A micro servo needs a lid that houses its gears, bears its output and carries the mounting ears. Datum: output axis, z from the servo's foot; mm.

- Case below: joint z 16.3, 12.0 x 22.8 there, middle y 5.3. A spigot 0.8 high enters the lid.
- Case screws: 1.0, from below, at x ±4.45, y -4.55 and 15.15, points at z 20.9.
- Mounting plate under the ears: 2 mm screws at y -8.6 and 19.2.
- Gears on the axis: radius 4.91 up to z 20.9, then 4.81 up to 25.3.
- Gears on a 1.0 pin at y 6.125: radius 4.78 up to z 20.7, then 2.03 up to 25.3. The pin ends at z 26.6 and needs support.
- Output: journal 4.9. Its 30-degree lug, radius 4.81, top z 26.25, points to -y at mid-travel and must stop 95 degrees to each side, at 0.127 N m.
- Horn: hub 7.0, resting at z 27.7, pushed down with 10 N, 9.6 off the axis.
- Greased gears, indoors. Make 20,000 a year.

The lid steps inward as the gears do. Up to z 22.7 it follows the case, 0.1 proud of it all round at the joint, with 1.0 mm walls and a 1.6 roof. Above that, only a 12 mm collar round the output gear and a 6.6 mm lobe round the last pinion rise, to z 27.3. It is moulded in ABS and parted at the ears' underside.

The journal runs in a 4.96 mm bore. A ring 7.4 mm across stands 0.4 above the collar, so the horn's hub rests there; an off-axis push also tips the journal in its bore.

Two stop ribs hang from the ceiling, 24° wide and centred 122° from the lug's middle position: 95 plus half of each width. The contact is 2.0 × 0.8 mm, so 33 N gives 21 MPa. An arch ties the ribs together and holds the output gear down with 0.15 mm of play.

A socket of 1.02 mm takes the pin's top. The case screws cut into 0.8 mm pilots, 5.2 deep. The ears are 2.3 mm thick and cored 0.7 from below, with 2.2 mm holes slotted to the ends.

CAD program (FreeCAD, mm):

```python
"""Top cover."""

import math
import FreeCAD as App
import Part
from FreeCAD import Vector

STOP = 95  # hard stops to each side
CASE_W, CASE_L, CASE_R = 12.2, 23, 0.8  # at the ears' underside; the draft narrows it to 12.1 at the roof
WALL = 1.0
FLOOR = 1.6
SKIN = 0.9
DRAFT = 0.5
LEAD_IN, BLEND = 0.3, 0.3  # chamfer of bores; radius of outer edges
EAR_Z = 16.3
ROOF_Z = 22.7
COLLAR_Z = 27.3
EAR_SPAN, EAR_T, EAR_PITCH, EAR_HOLE, EAR_SLOT = 32.5, 2.3, 27.8, 2.2, 1.0
EAR_POCKET = (3.0, 3.4, 0.7)  # across, along, and the depth
AXIS_TO_EAR = 8.6
CASE_Y = EAR_PITCH / 2 - AXIS_TO_EAR  # middle of the case
EAR_HOLES = [(0, CASE_Y + s * EAR_PITCH / 2) for s in (-1, 1)]
COLLAR_D, LOBE_D = 12, 6.6  # round the output gear and the last pinion
THRUST_D, THRUST_Z = 7.4, 27.7  # the horn's hub runs on this ring, which carries the head
POST_INSET = 1.65  # the four case screws stand in the corners
POSTS = [(sx * (CASE_W / 2 - POST_INSET), CASE_Y + sy * (CASE_L / 2 - POST_INSET)) for sx in (-1, 1) for sy in (-1, 1)]
POST_D = 3.0
POST_PILOT = 0.8
PILOT_DEPTH = 5.2
SEAT_PLAY = 0.1  # end play over the gear pin, so that the cover always closes
DECK_Z = EAR_Z - 1.1  # underside of the gear deck
STAGES = [(10, 45, 0.2), (11, 38, 0.25), (12, 37, 0.25), (9, 26, 0.35)]
CENTRES = [m * (small + large) / 2 for small, large, m in STAGES]
PIN_Y = CENTRES[3]
PIN_D = 1.0
PIN_L = 12
PIN_Z = 14.6
PLAY, JOURNAL_PLAY, END_PLAY = 0.04, 0.06, 0.15  # gears on their shafts, the output in the cover, gears under the cover
FIRST_T, SECOND_T, THIRD_T, OUTPUT_T, WHEEL_GAP = 0.8, 0.9, 2.2, 4.4, 0.2  # the wheels' face widths, and the gap under each
FIRST_Z = DECK_Z + WALL + WHEEL_GAP
SECOND_Z = FIRST_Z + FIRST_T + WHEEL_GAP
THIRD_Z = SECOND_Z + SECOND_T + WHEEL_GAP
OUTPUT_Z = THIRD_Z + THIRD_T + WHEEL_GAP
GEAR_TOP = OUTPUT_Z + OUTPUT_T
WHEEL_ROOM = 5.08
LUG_ANGLE = 30
STOP_ANGLE = 24
STOP_R = 2.8
SPLINE_D = 4.9
UP = Vector(0, 0, 1)
LEAN = math.tan(math.radians(DRAFT))


def polar(radius, angle, z):
    return Vector(radius * math.cos(math.radians(angle)), radius * math.sin(math.radians(angle)), z)


def top_edges(shape, z):
    return [e for e in shape.Edges if e.BoundBox.ZMin > z - 0.01]


def drafted_block(width, length, radius, height):
    """A block with round corners on the ears' underside, in the middle of the case, narrowing upwards."""
    x, y, inset = width / 2, length / 2, height * LEAN
    cx, cy = x - radius, y - radius  # centres of the corners
    wide = Part.Face(Part.makePolygon([
        Vector(-x, -cy, 0), Vector(x, -cy, 0), Vector(x - inset, -cy, height),
        Vector(inset - x, -cy, height), Vector(-x, -cy, 0)])).extrude(Vector(0, 2 * cy, 0))
    long = Part.Face(Part.makePolygon([
        Vector(-cx, -y, 0), Vector(-cx, y, 0), Vector(-cx, y - inset, height),
        Vector(-cx, inset - y, height), Vector(-cx, -y, 0)])).extrude(Vector(2 * cx, 0, 0))
    corners = []
    for sx, sy, angle in ((1, 1, 0), (-1, 1, 90), (-1, -1, 180), (1, -1, 270)):
        centre = Vector(sx * cx, sy * cy, 0)
        corner = Part.makeCone(radius, radius - inset, height, centre, UP, 90)
        corner.rotate(centre, UP, angle)
        corners.append(corner)
    block = wide.multiFuse([long] + corners).removeSplitter()
    block.translate(Vector(0, CASE_Y, EAR_Z))
    return block


def case_room(height):
    """The room inside the case's walls, less the four screw posts."""
    inset = height * LEAN
    outlines = []
    for z, gap in ((EAR_Z, WALL), (EAR_Z + height, WALL + inset)):
        x, y = CASE_W / 2 - gap, CASE_L / 2 - gap
        outlines.append(Part.makePolygon([
            Vector(sx * x, CASE_Y + sy * y, z) for sx, sy in ((-1, -1), (1, -1), (1, 1), (-1, 1), (-1, -1))]))
    room = Part.makeLoft(outlines, True, True)
    for x, y in POSTS:
        post = Part.makeCone(POST_D / 2, POST_D / 2 + inset, height, Vector(x, y, EAR_Z))
        post.rotate(Vector(x, y, EAR_Z), UP, 0 if x > 0 else 180)  # seam in the wall
        room = room.cut(post)
    wheel = Part.makeCone(WHEEL_ROOM, WHEEL_ROOM - inset, height, Vector(0, 0, EAR_Z))
    return room.fuse(wheel).removeSplitter()


def sector(z, radii, middle, angle, height):
    inner, outer = radii
    start, end = middle - angle / 2, middle + angle / 2
    outline = Part.Wire([
        Part.Arc(polar(inner, start, z), polar(inner, middle, z), polar(inner, end, z)).toShape(),
        Part.LineSegment(polar(inner, end, z), polar(outer, end, z)).toShape(),
        Part.Arc(polar(outer, end, z), polar(outer, middle, z), polar(outer, start, z)).toShape(),
        Part.LineSegment(polar(outer, start, z), polar(inner, start, z)).toShape(),
    ])
    return Part.Face(outline).extrude(Vector(0, 0, height))


across, along, deep = EAR_POCKET
roof, ceiling, stop_z = ROOF_Z - FLOOR, COLLAR_Z - SKIN, GEAR_TOP + END_PLAY
bore, stop_at = SPLINE_D + JOURNAL_PLAY, STOP + (LUG_ANGLE + STOP_ANGLE) / 2

ears = drafted_block(CASE_W, EAR_SPAN, CASE_R / 2, EAR_T)
ears = ears.makeFillet(BLEND / 2, top_edges(ears, EAR_Z + EAR_T))
case = drafted_block(CASE_W, CASE_L, CASE_R, ROOF_Z - EAR_Z)
case = case.makeFillet(BLEND, top_edges(case, ROOF_Z))
cover = ears.fuse(case).removeSplitter()

# the seams of collar and lobe lie inside each other
for y, d, seam in ((0, COLLAR_D, 90), (PIN_Y, LOBE_D, -90)):
    cone = Part.makeCone(d / 2, d / 2 - (COLLAR_Z - roof) * LEAN, COLLAR_Z - roof, Vector(0, y, roof))
    cone = cone.makeChamfer(0.25, top_edges(cone, COLLAR_Z))
    cone.rotate(Vector(0, y, roof), UP, seam)
    cover = cover.fuse(cone)
cover = cover.fuse(Part.makeCylinder(THRUST_D / 2, THRUST_Z - COLLAR_Z, Vector(0, 0, COLLAR_Z))).removeSplitter()

cover = cover.cut(case_room(roof - EAR_Z))
for y, d, top, seam in ((0, COLLAR_D, ceiling, 90), (PIN_Y, LOBE_D, stop_z, -90)):
    cone = Part.makeCone(d / 2 - WALL, d / 2 - WALL - (top - roof) * LEAN, top - roof, Vector(0, y, roof))
    cone.rotate(Vector(0, y, roof), UP, seam)
    cover = cover.cut(cone)

for s in (-1, 1):  # stop ribs, and an arch that ties them and holds the output gear down
    cover = cover.fuse(sector(stop_z, (STOP_R, COLLAR_D / 2 - WALL / 2), -90 + s * stop_at, STOP_ANGLE, ceiling - stop_z))
cover = cover.fuse(sector(stop_z, (STOP_R, STOP_R + WALL), 90, 2 * (180 - stop_at), ceiling - stop_z))

pin = Vector(0, PIN_Y, stop_z)
cover = cover.fuse(Part.makeCylinder(PIN_D / 2 + WALL, ceiling - stop_z, pin)).removeSplitter()
cover = cover.cut(Part.makeCylinder((PIN_D + PLAY / 2) / 2, PIN_Z + PIN_L + SEAT_PLAY - stop_z, pin))  # socket of the gear pin
cover = cover.cut(Part.makeCone(PIN_D / 2 + LEAD_IN, PIN_D / 2, 0.2, pin))

# the output's bearing
cover = cover.cut(Part.makeCylinder(bore / 2, THRUST_Z - ceiling, Vector(0, 0, ceiling)))
cover = cover.cut(Part.makeCone(bore / 2 + LEAD_IN, bore / 2, LEAD_IN, Vector(0, 0, ceiling)))

for x, y in POSTS:
    cover = cover.cut(Part.makeCylinder(POST_PILOT / 2, PILOT_DEPTH, Vector(x, y, EAR_Z)))

for x, y in EAR_HOLES:
    cover = cover.cut(Part.makeCylinder(EAR_HOLE / 2, EAR_T, Vector(x, y, EAR_Z)))
slot_l = EAR_SPAN - EAR_PITCH
for s in (-1, 1):
    corner = Vector(-EAR_SLOT / 2, CASE_Y + s * EAR_SPAN / 2 - slot_l / 2, EAR_Z)
    cover = cover.cut(Part.makeBox(EAR_SLOT, slot_l, EAR_T, corner))

# the ears are cored from below
for sx in (-1, 1):
    for sy in (-1, 1):
        x = sx * (CASE_W / 2 - WALL - across / 2)
        y = CASE_Y + sy * (EAR_SPAN / 2 - WALL - along / 2)
        pocket = Part.makeBox(across, along, deep, Vector(x - across / 2, y - along / 2, EAR_Z))
        pocket = pocket.makeFillet(0.4, [e for e in pocket.Edges if e.BoundBox.ZLength > deep / 2])
        cover = cover.cut(pocket)

result = cover.removeSplitter()
Part.show(result)
```
